The rear wheel of a rubber track turns on this stationary axle, and the track is tensioned by moving it. Yearly need: 600.

Distances are from the wheel's middle, the same on both sides.
- Two 6002 bearings (15 mm bore, inner ring 20.4 mm outside) lie from 11 to 20 mm.
- Loose tubes, 27 mm long with a 15.1 mm bore, reach from the bearings to the side plates.
- The side plates lie from 47 to 55 mm. Each has a slot 12.3 mm wide, along which the axle travels 24 mm.
- A screw along the middle of each plate's thickness, at 51 mm, must draw the axle rearward.

Once set, the axle must be locked to both plates without loading the bearings' balls. The belt pulls it forward with up to 700 N. It stands in water and dust, and is readjusted through the machine's life.

Threads that are reset outdoors for years decide the material: 303 stainless, turned in two chuckings.

The axle is 136 mm long. A 19 mm collar, 22 mm wide, separates the inner rings and stays below their 20.4 mm diameter. The 14.99 mm seats carry bearings and tubes, and stop at 46.5 mm, half a millimetre short of the plates. Nuts on the M12 ends therefore clamp plates, tubes, inner rings and collar as one stack, and not the axle's own shoulder.

The 12 mm ends slide in the slots. Each is cross-tapped M4 at 51 mm, where the tension screw runs through the plate's edge.

Each bearing passes 350 N, 35.5 mm from the plate's middle. This gives 12.4 N m on a 15 mm section of 331 mm³, or 37 MPa.

The part in CadQuery (millimetres):

```python
"""Idler axle."""

import cadquery as cq

EDGE = 0.5  # lead-in chamfer of turned pieces
G6 = -0.01
TRACK_Y = 270
FRAME_SPAN, INNER_T, OUTER_T = 94, 8, 8
INNER_Y, OUTER_Y = TRACK_Y - FRAME_SPAN / 2 - INNER_T, TRACK_Y + FRAME_SPAN / 2  # the inboard face of each plate
IDLER_SEAT = 11
IDLER_END = 68
TENSION_Y = (INNER_Y + INNER_T / 2, OUTER_Y + OUTER_T / 2)


def turned(d, end):
    """A cylinder about z from -end to end, with both rims chamfered."""
    return cq.Workplane("XY").circle(d / 2).extrude(end, both=True).faces("<Z or >Z").edges().chamfer(EDGE)


axle = (
    turned(12, IDLER_END)
    .union(turned(15 + G6, FRAME_SPAN / 2 - 0.5))
    .union(turned(19, IDLER_SEAT))
)

tension_holes = (
    cq.Workplane("YZ")
    .pushPoints([(0, y - TRACK_Y) for y in TENSION_Y])
    .circle(2)
    .extrude(10, both=True)
)

result = axle.cut(tension_holes)
```
